We need 540,000 of these a year, 27 to a glove. Each holds a finger-bending bellows at its place above the cloth.

Take the bellows' axis as datum. The crown of the cloth is 10 mm below it; the cloth is a round of 10.5 mm radius about the finger's middle, 20.5 mm below, and gives by 0.3 mm under a firm hold. The same piece also stands on flat cloth, about 13 mm below the axis.

What you hold is 10.8 mm in diameter: a soft PVC band in two places out of three, a rigid ABS collar in the rest. Folds 17 mm across begin 3.7 mm to either side of your middle.

The bellows is fitted when the glove is finished. It holds air, so no needle may come near it then. Over a spread thumb it pulls sideways with about 3.5 N. Indoor use, sometimes warm.

The holder must be fixed to the cloth while empty and take the bellows afterwards, so it is an open ring on two legs. Nylon 6 is springy and tough, and at 540,000 a year it is injection moulded, parted at its middle with 1 degree of draft each way.

The seat is 11.1 mm, 0.3 over the band. Its mouth faces sideways and narrows to 6.8 mm, with lips that flare to guide the bellows in. A rigid collar springs it open by 10.8 - 6.8 = 4 mm. Whether a warm, soft band stays in against 3.5 N is to be tested.

At 7 mm wide, the ring fits between the folds. The legs are 1.8 mm thick and end in feet curved to 10.2 mm, which the stitches draw 0.3 mm into the cloth. Each foot has two notches with a 3 mm bridge between them, for a bar tack over the bridge.

The model, in FreeCAD:

```python
"""Clip collar. Tacked to the cloth while it is empty and the stall lies open. The bellows then snaps in from the side. The origin is on the bellows' axis, at the clip's middle; z runs along the axis, and y down to the cloth."""

import math
import FreeCAD as App
import Part
from FreeCAD import Vector

DRAFT = 1
INNER_ROUND = 0.6
COLLAR_W = 7
SEAT_D = 10.8
SEAT_PLAY = 0.3
LEAD_IN = 0.3
COLLAR_D, CLIP_MOUTH, CLIP_FLARE = 14.4, 6.8, 20  # a clip opens to the side; its lips spring over a rigid collar, and are meant to keep a soft band in under pressure, which is to be tested
LEG, LEG_T, LEG_GAP = 10, 1.8, 7.2  # bellows axis to the stall's crown
FOOT_T, SINK = 1.6, 0.3  # the stitches draw a foot this far into the cloth
STITCH_D, TACK_TURN, TACK_BRIDGE = 1.4, 33, 3  # each foot is bar-tacked through two notches, so far round the stall; the needle passes 4 from the ring
STALL_R = 10.5
STALL_DROP = LEG + STALL_R  # bellows axis to the middle of the finger


def arc_points(centre, start, end):
    """Three points of an arc, the short way round its centre."""
    middle = (start + end) * 0.5 - centre
    return [start, centre + middle * ((start - centre).Length / middle.Length), end]


def clip_opening(bore, throat, inset, angle=CLIP_FLARE):
    """A round seat, and its mouth toward +x, which flares from the throat. Gives the points of each edge, from the lower lip to the upper."""
    lip, flare = math.sqrt(bore ** 2 - throat ** 2) / 2, math.radians(angle)
    seat_r, half = bore / 2 + inset, throat / 2 + inset
    seat = Vector(math.sqrt(seat_r ** 2 - half ** 2), half, 0)
    bend = Vector(lip + LEAD_IN - inset * math.tan(flare / 2), half, 0)
    along, across = Vector(math.cos(flare), math.sin(flare), 0), Vector(-math.sin(flare), math.cos(flare), 0)
    offset = bend.dot(across)
    rim = across * offset + along * math.sqrt((COLLAR_D / 2 - inset) ** 2 - offset ** 2)
    low_seat, low_bend, low_rim = [Vector(p.x, -p.y, 0) for p in (seat, bend, rim)]
    return [
        [low_rim, low_bend],
        [low_bend, low_seat],
        [low_seat, Vector(-seat_r, 0, 0), seat],
        [seat, bend],
        [bend, rim],
    ]


def collar_outline(bore, throat, z):
    """The collar's section at a height z, drawn in by the draft."""
    inset = abs(z) * math.tan(math.radians(DRAFT))
    axis, stall = Vector(0, 0, 0), Vector(0, STALL_DROP, 0)
    ring_r = COLLAR_D / 2 - inset
    leg_in, leg_out = LEG_GAP / 2 + inset, LEG_GAP / 2 + LEG_T - inset
    foot_in, foot_out = STALL_R - SINK + inset, STALL_R - SINK + FOOT_T - inset

    # the rounds between the ring and a leg
    reach = COLLAR_D / 2 + INNER_ROUND
    x_out, x_in = LEG_GAP / 2 + LEG_T + INNER_ROUND, LEG_GAP / 2 - INNER_ROUND
    round_out = Vector(x_out, math.sqrt(reach ** 2 - x_out ** 2), 0)
    round_in = Vector(x_in, math.sqrt(reach ** 2 - x_in ** 2), 0)
    ring_out, ring_in = round_out * (ring_r / reach), round_in * (ring_r / reach)
    root_out, root_in = Vector(leg_out, round_out.y, 0), Vector(leg_in, round_in.y, 0)

    # the foot, which ends 45 degrees round the stall
    heel_out = Vector(leg_out, STALL_DROP - math.sqrt(foot_out ** 2 - leg_out ** 2), 0)
    heel_in = Vector(leg_in, STALL_DROP - math.sqrt(foot_in ** 2 - leg_in ** 2), 0)
    toe_out, toe_in = [
        stall + Vector(r * math.sin(turn), -r * math.cos(turn), 0)
        for r, turn in ((r, math.radians(45) - math.asin(inset / r)) for r in (foot_out, foot_in))
    ]

    leg = [
        arc_points(round_out, ring_out, root_out),
        [root_out, heel_out],
        arc_points(stall, heel_out, toe_out),
        [toe_out, toe_in],
        arc_points(stall, toe_in, heel_in),
        [heel_in, root_in],
        arc_points(round_in, root_in, ring_in),
    ]
    other_leg = [[Vector(-p.x, p.y, 0) for p in reversed(points)] for points in reversed(leg)]
    opening = clip_opening(bore, throat, inset)
    outline = (
        opening
        + [arc_points(axis, opening[-1][-1], ring_out)]
        + leg
        + [[ring_in, Vector(0, ring_r, 0), other_leg[0][0]]]
        + other_leg
        + [[other_leg[-1][-1], Vector(0, -ring_r, 0), opening[0][0]]]
    )
    edges = [(Part.Arc(*points) if len(points) == 3 else Part.LineSegment(*points)).toShape() for points in outline]
    return Part.Wire(edges).translated(Vector(0, 0, z))


def collar_body(bore, throat):
    """An open ring on two legs, drafted from its middle. It opens to the side and its feet saddle a stall."""
    return Part.makeLoft([collar_outline(bore, throat, z) for z in (-COLLAR_W / 2, 0, COLLAR_W / 2)], True, True)


def notch_outline(grow, z):
    """A notch's section at a height z, grown on every side."""
    x, y = STITCH_D / 2 + grow, FOOT_T + grow
    middle = SINK - STALL_R - FOOT_T / 2
    corners = [(-x, -y), (x, -y), (x, y), (-x, y), (-x, -y)]
    return Part.makePolygon([Vector(px, middle + py, z) for px, py in corners])


notch = Part.makeLoft([
    notch_outline(0, TACK_BRIDGE / 2),
    notch_outline(COLLAR_W / 2 * math.tan(math.radians(DRAFT)), TACK_BRIDGE / 2 + COLLAR_W / 2),
], True, True)

notches = []
for side in (1, -1):
    for turn in (0, 180):
        rotation = App.Rotation(Vector(0, 0, 1), side * TACK_TURN) * App.Rotation(Vector(0, 1, 0), turn)
        notches.append(notch.transformed(App.Placement(Vector(0, STALL_DROP, 0), rotation).toMatrix()))

clip = collar_body(SEAT_D + SEAT_PLAY, CLIP_MOUTH).cut(notches)

result = clip
Part.show(result)
```
